- Covers the front part of a rover's body side and shows the team's orange. The same piece serves left and right.
- Datum: y rearward from the rocker axis, z up from the ground.
- Frame behind it, 20 mm square tubes by centre line: sill at z = 345; front post at y = −193 up to z = 400; slope from there to (−91, 523); top rail at z = 523.
- Neighbour: a pivot post whose edge is at y = −37.
- Screws: 4.2 mm tapping, 8 mm heads, into the tubes at (−142, 461.5), (−170, 345), (−55, 345) and (−57, 523).
- Cables: two harnesses leave the bay round (−105, 402). Their plugs are 39 × 12 mm.
- Carries only itself; outdoors, 5 to 35 °C.
- Two a year.

Colour is half the job, so the sheet is orange right through: 3 mm acrylic, laser-cut, with no painting.

The outline follows the outer edges of the tubes, with corners rounded to 3 mm, and stops 1 mm short of the pivot post. With nothing handed on either face, one drawing serves both sides.

Acrylic grows about three times as much as the aluminium behind it, and it cracks from a tight hole. Over 200 mm and 30 °C the difference is about 0.3 mm. The holes are therefore 5.5 mm for 4.2 mm screws, and the 8 mm heads still cover them.

A round window of 70 mm lets the 39 mm plugs through with the cables already beside them. Being round, it has no corner where a crack could start.

CAD program (CadQuery, mm):

```python
"""Front panel."""

import cadquery as cq

SILL_Z = 345
TOP_Z = 523
PANEL_T = 3
PANEL_HOLE = 5.5
FRONT_PANEL = [(-203, 335), (-38, 335), (-38, 533), (-96, 533), (-203, 404)]
FRONT_SCREWS, WINDOW, WINDOW_D = [(-142, 461.5), (-170, SILL_Z), (-55, SILL_Z), (-57, TOP_Z)], (-105, 402), 70

result = (
    cq.Workplane("XY")
    .polyline(FRONT_PANEL)
    .close()
    .extrude(PANEL_T)
    .edges("|Z")
    .fillet(3)
    .faces(">Z")
    .workplane(origin=(0, 0, PANEL_T))
    .pushPoints([WINDOW])
    .hole(WINDOW_D)
    .pushPoints(FRONT_SCREWS)
    .hole(PANEL_HOLE)
)
```
